A float shows through a glass dome whether a sealed transformer is still full, and this body joins float, dome and tank, outdoors and with oil at up to 100 °C and 30 kPa. From the top face of its socket, which has an M39 x 2 thread and a gasket of 52 x 38 x 2 mm to be squeezed to 1.6 mm, the 28 mm float must be able to rise to 1 mm below, its 3.9 mm rod runs up to a 21 mm marker that comes to rest at 8 mm up, and the dome's seal, 42 x 34 x 4 mm, lies at 20 mm up. An M45 x 1.5 union nut, which stops on this body at 10 mm up, holds the dome so that the seal is squeezed to 3.3 mm; 500 are needed a year.

The body is two cups back to back with an 8 mm web between them. The lower one, 31 wide, takes in the float, which can then ride high enough to start sinking while the tank is still full. The upper one, 24 wide, receives the marker and stops it. The rod slides in a 4.4 mm hole through the web, and two ports of 4 mm beside it let oil into the dome.

The nut's shoulder lies 10 below the seal's face, and this distance sets the squeeze. Seat, union thread and rod guide are therefore turned in one chucking. A 33 mm spigot inside the seat centres the 34 mm seal.

Behind the M39 thread and its undercut, a 1 mm land centres the socket gasket. Flats 50 across, milled on the 53 mm flange, take a spanner. Brass doesn't rust, so the rod keeps sliding, and it suits turning from bar at 500 a year.

The part in CadQuery (millimetres):

```python
"""Gauge body, upright; z = 0 lies 16 below the top face of its socket."""

import cadquery as cq

SIDES = (-1, 1)


class Thread:
    """A thread along z, from its tip or mouth."""

    def __init__(self, d, start, end, pitch):
        self.d, self.start, self.end, self.pitch = d, start, end, pitch


FINE_PITCH, CAP_PITCH = 2, 1.5  # of the socket's thread, and of the union nut's
UNDERCUT_W = 5
UNDERCUT_DEPTH = 0.75
EDGE_BREAK = 0.5
GASKET_LAND = 1
THIN_SEAL_GAP = 1.6
COVER_T = 6
GAUGE_D = 53
SOCKET_H = 16
SOCKET_THREAD = Thread(39, SOCKET_H, UNDERCUT_W - COVER_T, FINE_PITCH)
GAUGE_Z = -3
GAUGE_FLANGE_Z = SOCKET_H + THIN_SEAL_GAP
GAUGE_THREAD = Thread(SOCKET_THREAD.d, GAUGE_Z, GAUGE_FLANGE_Z - GASKET_LAND - UNDERCUT_W, FINE_PITCH)
WAIST_D = 50
WAIST_Z = 26
WAIST_BEVEL = 1
GAUGE_CHAMBER, GAUGE_FLOOR, GAUGE_GUIDE, GAUGE_PORT_D, GAUGE_PORT_R = 24, 24, 4.4, 4, 9.5
GAUGE_FLATS = (WAIST_D, GAUGE_FLANGE_Z - GASKET_LAND, WAIST_Z)
DOME_SEAL_Z = 36
GAUGE_SPIGOT = 33
GAUGE_SPIGOT_TOP = 38
UNION_THREAD = Thread(45, DOME_SEAL_Z, 28.5, CAP_PITCH)
FLOAT_WELL = 31
FLOAT_WELL_TOP = 16


def upper_edge(d, z, bevel=EDGE_BREAK):
    return [(d / 2, z - bevel), (d / 2 - bevel, z)]


def step(d, z, next_d):
    return [(d / 2, z), (next_d / 2, z)]


def outer_thread(thread, shoulder, land=0):
    """A thread with its chamfered tip, and the undercut between it and its shoulder."""
    way, depth = 1 if shoulder > thread.start else -1, UNDERCUT_DEPTH * thread.pitch
    root = thread.d - 2 * depth
    corners = [(root / 2, thread.start), (thread.d / 2, thread.start + way * depth), *step(thread.d, thread.end, root)]
    corners += [*step(root, shoulder - way * land, thread.d), (thread.d / 2, shoulder)] if land else [(root / 2, shoulder)]
    return corners[::way]


GAUGE_BODY = [
    *step(GAUGE_GUIDE, FLOAT_WELL_TOP, FLOAT_WELL), (FLOAT_WELL / 2, GAUGE_Z), *outer_thread(GAUGE_THREAD, GAUGE_FLANGE_Z, GASKET_LAND), (GAUGE_D / 2, GAUGE_FLANGE_Z),
    *upper_edge(GAUGE_D, WAIST_Z, WAIST_BEVEL), *outer_thread(UNION_THREAD, WAIST_Z), (GAUGE_SPIGOT / 2, DOME_SEAL_Z),
    *step(GAUGE_SPIGOT, GAUGE_SPIGOT_TOP, GAUGE_CHAMBER), *step(GAUGE_CHAMBER, GAUGE_FLOOR, GAUGE_GUIDE),
]


def spanner_flats(across, start, end):
    """What two flats take off a round piece."""
    return (
        cq.Workplane("XY", origin=(0, 0, start))
        .pushPoints([(side * across, 0) for side in SIDES])
        .rect(across, 2 * across)
        .extrude(end - start)
    )


ports = (
    cq.Workplane("XY", origin=(0, 0, GAUGE_Z))
    .polarArray(GAUGE_PORT_R, 0, 360, 2)
    .circle(GAUGE_PORT_D / 2)
    .extrude(GAUGE_SPIGOT_TOP - GAUGE_Z)
)

result = (
    cq.Workplane("XZ")
    .polyline(GAUGE_BODY)
    .close()
    .revolve(360, (0, 0, 0), (0, 1, 0))
    .cut(spanner_flats(*GAUGE_FLATS))
    .cut(ports)
)
```
